- Outer wall of a gearbox-oil cooler that lies in a radiator's lower tank, with coolant all round it.
- Datum: the middle of its axis.
- Two brass fittings sit on it at 175 either side. Their saddles have a radius of 9 and extend 16 along the axis each way. Oil enters and leaves through them, square to the axis.
- Inside lies a tube 14 across. The ring gap round it carries the oil and needs at least 1.4 mm.
- Beyond each oil port, that tube widens over 6 mm and then needs a sealed lap of 10 mm.
- Oil is tested at 3.4 MPa; the coolant reaches 120 °C.
- 30,000 a year.

Oil pressure sets the wall. Drawn C260 brass tube, 18 across with a 0.5 mm wall, fits the saddles and sees 3.4 x 17 / (2 x 0.5) = 58 MPa. Its 17 mm bore leaves an oil gap of 1.5. Brass passes heat well and takes solder, which suits both the fittings and the sealed ends.

The tube is cut to 394, so it runs 22 beyond each port's centre. The port's edge uses 3.5 of that, the inner tube's taper and lap use 16, and 2.5 is left over.

Two 7 mm ports, 350 apart, are drilled through one side only. A jig sets their distance and keeps them in line, because both fittings must later enter one flat wall. The soldered saddles reinforce the tube round the holes.

The model, in CadQuery:

```python
"""Cooler shell."""

import cadquery as cq

BULGES = [(-199, 47), (151, 58)]  # the lower tank's bulges at the two fittings: x from the tank's middle, length; only their spacing counts here
COOLER_D = 18
COOLER_WALL = 0.5
COOLER_OVER = 22
PORT_SPAN = BULGES[1][0] - BULGES[0][0]
COOLER_L = PORT_SPAN + 2 * COOLER_OVER
OIL_BORE = 7

shell = (
    cq.Workplane("YZ")
    .circle(COOLER_D / 2)
    .circle(COOLER_D / 2 - COOLER_WALL)
    .extrude(COOLER_L / 2, both=True)
)
ports = (
    cq.Workplane("XY")
    .pushPoints([(-PORT_SPAN / 2, 0), (PORT_SPAN / 2, 0)])
    .circle(OIL_BORE / 2)
    .extrude(COOLER_D)
)

result = shell.cut(ports)
```
